Needed: a bracket that holds the top pivot pin of a cabinet door, at the left and right corners, hidden under a removable cap. Taking it off frees the door.

The datum is the cabinet's flat front sheet, and the bracket's underside is height 0.
- The pin, 8 mm thick and 18 mm long, stands 15 mm in front of the sheet and hangs 14 mm below height 0. It must be fixed in the bracket.
- The sheet has two M5 threads at height 17 mm, 25 mm apart. The outer one is in line with the pin.
- The cap's inner faces lie 28.8 mm in front of the sheet, 8.3 mm outboard of the pin and 42.8 mm up.
- The door pushes the pin with up to 120 N in any horizontal direction, centred 8.4 mm below height 0.
- 600 a year in all.

An angle does the job: one leg is screwed to the front sheet, the other lies flat and carries the pin. I cut it from 2.66 mm 304 and fold it once. The pin is welded in, as a press fit in so thin a leg would work loose.

The two corners are mirrored, so I give the flat leg two pin holes, 25 mm apart, and use the outer one. One bracket then serves both hands.

It is 40 mm wide and 26 mm high, and its flat leg ends 27.5 mm from the sheet, just inside the cap. The load bends that leg with 120 N x 9.7 mm = 1.2 N·m. Across the two holes 23.8 mm of width remain, which gives about 41 MPa. A pull away from the sheet bends the upright leg harder: at the screws it is 120 N x 25.4 mm = 3.0 N·m on 28 mm of width, or about 92 MPa. 304 yields at 205 MPa, so both legs hold. The screw holes are 6 mm for M5, so the door can be set straight.

The model, in FreeCAD:

```python
"""Top hinge. Serves both hands: the pin is welded into the outer of its two holes.

The pin holes' axes lie at y = 0 and the cabinet's front sheet at y = 15.
"""

import FreeCAD as App
import Part
from FreeCAD import Vector

HEAVY_T = 2.66
RAIL = 30
PIVOT_Y = RAIL / 2
PIVOT_HOLE = 8.1
HINGE_W, HINGE_H, HINGE_BOLTS, HINGE_BOLT_Z = 40, 26, 25, 17


def folded(start, corner, end, t):
    """The section of a sheet that is bent along this middle line."""
    a = (start - corner).normalize()
    b = (end - corner).normalize()
    radius = t + t / 2
    centre = corner + (a + b) * radius

    def side(r):
        d = radius - r
        return [
            start + b * d,
            centre - b * r,
            centre - (a + b).normalize() * r,
            centre - a * r,
            end + a * d,
        ]

    i = side(t)
    o = side(2 * t)
    curves = [
        Part.LineSegment(i[0], i[1]),
        Part.Arc(i[1], i[2], i[3]),
        Part.LineSegment(i[3], i[4]),
        Part.LineSegment(i[4], o[4]),
        Part.LineSegment(o[4], o[3]),
        Part.Arc(o[3], o[2], o[1]),
        Part.LineSegment(o[1], o[0]),
        Part.LineSegment(o[0], i[0]),
    ]
    return Part.Face(Part.Wire([c.toShape() for c in curves]))


wall = RAIL - PIVOT_Y - HEAVY_T / 2
x = -HINGE_W / 2
section = folded(
    Vector(x, 2.5 - PIVOT_Y, HEAVY_T / 2),
    Vector(x, wall, HEAVY_T / 2),
    Vector(x, wall, HINGE_H),
    HEAVY_T,
)
hinge = section.extrude(Vector(HINGE_W, 0, 0))

holes = []
for x in (-HINGE_BOLTS / 2, HINGE_BOLTS / 2):
    holes.append(Part.makeCylinder(PIVOT_HOLE / 2, HEAVY_T + 2, Vector(x, 0, -1)))
    holes.append(
        Part.makeCylinder(6 / 2, HEAVY_T + 2, Vector(x, wall - HEAVY_T / 2 - 1, HINGE_BOLT_Z), Vector(0, 1, 0))
    )

result = hinge.cut(holes)
Part.show(result)
```
